- Keeps a toothed-belt pulley from creeping off the end of a motor shaft.
- The pulley has an inward lip, 2 mm thick with a 45 mm bore, that rests on the shaft's end face. This part must clamp the lip there.
- Shaft: 48 mm, with three M5 threads on radius 19, equally spaced. The screws carry 15 mm washers.
- Around it the pulley's hub face is 80 mm across.
- Speed up to 10,000 rpm, so it has to run centred.
- It comes off each time the pulley is changed.
- 400 a year.

To clamp the lip, the disc must press on it before it meets the shaft. Its spigot is therefore 1.5 mm long inside a lip of 2 mm, which leaves 0.5 mm free at the shaft's end.

The spigot is 44.96 mm across and centres the disc in the 45 mm bore with 0.04 mm of play. Screws in clearance holes couldn't do that, and at 10,000 rpm an off-centre disc shakes the shaft.

At 54 mm the rim reaches 4.5 mm beyond the lip's bore all round and just covers the washers. The plate is 3 mm thick, and 4.5 mm where the screws pull. The three holes are 5.5 mm.

C45 resists the pressure under the washers through repeated changes. The disc is turned from bar with its spigot and drilled in a jig.

CAD program (build123d, mm):

```python
"""Retaining disc."""

from build123d import *

SLIP = 0.04
LIP_BORE, DISC_SPIGOT = 45, 1.5
DISC, DISC_L, DISC_SCREW_R, DISC_ANGLES = 54, 3, 19, (60, 180, 300)
CLEAR = {3: 3.4, 4: 4.5, 5: 5.5, 6: 6.6, 8: 9, 10: 11, 12: 13.5}


def profile(points, plane=Plane.XZ):
    """A polygon; a third number rounds that corner."""
    with BuildSketch(plane) as section:
        Polygon(*[p[:2] for p in points], align=None)
        for p in points:
            if len(p) == 3:
                fillet(section.vertices().sort_by_distance(p[:2])[0], p[2])
    return section.sketch


def steps(*runs):
    """A turned outline from runs of (diameter, from, to, chamfer at from, chamfer at to)."""
    points = []
    for d, z0, z1, c0, c1 in runs:
        points += [(d / 2 - c0, z0), (d / 2, z0 + c0)] if c0 else [(d / 2, z0)]
        points += [(d / 2, z1 - c1), (d / 2 - c1, z1)] if c1 else [(d / 2, z1)]
    return points


DISC_OUTSIDE = steps((LIP_BORE - SLIP, -DISC_SPIGOT, 0, 0.3, 0), (DISC, 0, DISC_L, 0, 0.5))

with BuildPart() as disc:
    revolve(profile([(0, -DISC_SPIGOT), *DISC_OUTSIDE, (0, DISC_L)]), Axis.Z)
    with PolarLocations(DISC_SCREW_R, len(DISC_ANGLES)):
        Hole(CLEAR[5] / 2)

result = disc.part
```
